The carriage block of a small linear stage has a grease pocket over its ball nut. The pocket needs a lid that can be taken off, under a table bolted across the block.

Datum: the pocket's centre on the floor of the recess; x along the travel, y across.
- Pocket: 4 mm across.
- Threads: two M1.6 at (3.1, −3.3) and (−3.1, 3.3). At their inner edges the ball nut lies 1.7 mm below the floor; the screws mustn't touch it.
- Screws: M1.6 x 2.5, heads 2.4 mm across and 0.5 mm high.
- Table underside: 1.5 mm above the floor. Nothing may touch it.
- Room: x −6.5 to 5.3, y ±5.5.
- Load: none beyond the screws; it keeps grease in and dust out.
- Indoors, oily. One per stage, 500 a year.

Height decides this part. Of the 1.5 mm under the table, the screw heads take 0.5, so the lid may be 1.0 mm at most. I use 0.91 mm sheet, which leaves 0.09 mm. The 2.5 mm screws then reach 1.6 mm below the floor, just short of the nut.

The lid is 10.4 mm along the travel and 10 across, with 0.6 mm corners. That clears the recess walls by 0.5 mm and its end by 0.1, and covers the pocket by 3 mm or more all round, enough to hold grease without a gasket.

Two 1.8 mm holes lie on a diagonal, either side of the pocket.

It carries no load, so plain DC01 does. A flat outline with two holes is laser-cut without tooling, tumbled to take off the burr, and blackened against rust.

CAD program (build123d, mm):

```python
"""Nut cover. Closes the grease pocket over the nut."""

from build123d import *

CLEAR = {1.6: 1.8, 2: 2.2, 2.5: 2.9, 3: 3.4}
SIDES = (-1, 1)
COVER_L = 10.4
COVER_W = 10
COVER_T = 0.91
COVER_R = 0.6
COVER_SCREWS = [(s * 3.1, -s * 3.3) for s in SIDES]

with BuildPart() as cover:
    with BuildSketch():
        RectangleRounded(COVER_L, COVER_W, COVER_R)
        with Locations(*COVER_SCREWS):
            Circle(CLEAR[1.6] / 2, mode=Mode.SUBTRACT)
    extrude(amount=COVER_T)

result = cover.part
```
